The driving pulley of an oil skimmer pulls a thin steel belt that is always oily.

Datum: the belt's middle plane; plus is towards the motor.

- Belt: 25.4 mm wide and 0.05 mm thick. It should run at 3 to 4 m/min, needs 1 to 2 mm of side room, and must not bend round less than 32 mm or over sharp edges.
- Motor shaft: 8 mm, 30 rpm, entering from the plus side and ending at -11.5 mm. A flat, 3.2 mm from the axis, runs from there to +10.5 mm.
- A shaft seal begins at +18 mm.
- Each run pulls with 16 N; the drive must overcome 2 N of drag.
- The belt is changed by hand over the free side, with the pulley centres drawn 20 mm closer.
- Coolant and oil to 70 °C; 1,500 a year.

Speed sets the drum: 38 mm at 30 rpm gives 3.6 m/min. It is turned from 303, which cuts freely and stands coolant, with a reamed 8 mm bore.

A smooth drum would carry an oil film under the belt. So two rows of eight hollows, 1.2 mm deep and 11 mm long, let the oil out. A band 6 mm wide between the rows stays round and carries the belt, which would otherwise kink over the hollows' edges. Their radius of 12.5 mm is simply that of the keyseat cutter.

The flanges stand 28.6 mm apart, 1.6 mm clear of the belt on each side, and are bevelled to lead it in. At 47 mm they rise 4.5 mm above the drum, low enough for the slackened belt to pass over.

An M5 set screw holds the shaft's flat. Its hole is 6.5 mm towards the motor, inside a hollow, so the belt never touches it. The pulley is 35 mm wide and ends 0.5 mm short of the seal.

The model, in build123d:

```python
"""Head pulley."""

from build123d import *

HEAD_DRUM = 38
HEAD_FLANGE = 47
HEAD_W = 35
CROWN_W = 8
TRACK_W, RIM, EDGE = 28.6, 1.5, 0.3  # between the flanges; their thickness at the rim; chamfers
SPLINES, SPLINE_DEPTH, SPLINE_R, SPLINE_L = 8, 1.2, 12.5, 11
SPLINE_BAND = 6  # left round between two rows of splines, so that the belt can't kink over their edges
SET_SCREW_AT = 6.5  # from the pulley's middle
SHAFT_D = 8
UP = (Align.CENTER, Align.CENTER, Align.MIN)


def spool(drum, flange, width, bore, crown=0):
    """A pulley about z, whose flanges are bevelled to lead the belt in."""
    half = [(bore / 2, width / 2), (flange / 2, width / 2), (flange / 2, width / 2 - RIM), (drum / 2 - crown, TRACK_W / 2), (drum / 2, CROWN_W / 2)]
    with BuildPart() as pulley:
        with BuildSketch(Plane.XZ):
            Polygon(*[(r, -z) for r, z in half], *half[::-1], align=None)
        revolve(axis=Axis.Z)
        ends = pulley.faces().filter_by(Plane.XY)
        chamfer(ends.edges(), EDGE)
    return pulley.part


with BuildPart() as pulley:
    add(spool(HEAD_DRUM, HEAD_FLANGE, HEAD_W, SHAFT_D))  # bore H7
    with Locations(*[(0, 0, side * (SPLINE_BAND + SPLINE_L) / 2) for side in (-1, 1)]), PolarLocations(HEAD_DRUM / 2 - SPLINE_DEPTH + SPLINE_R, SPLINES):
        Cylinder(SPLINE_R, SPLINE_L, mode=Mode.SUBTRACT)
    with Locations(Plane.YZ), Locations((0, SET_SCREW_AT)):
        Cylinder(2.5, HEAD_DRUM, align=UP, mode=Mode.SUBTRACT)  # M5 for the set screw

result = pulley.part
```
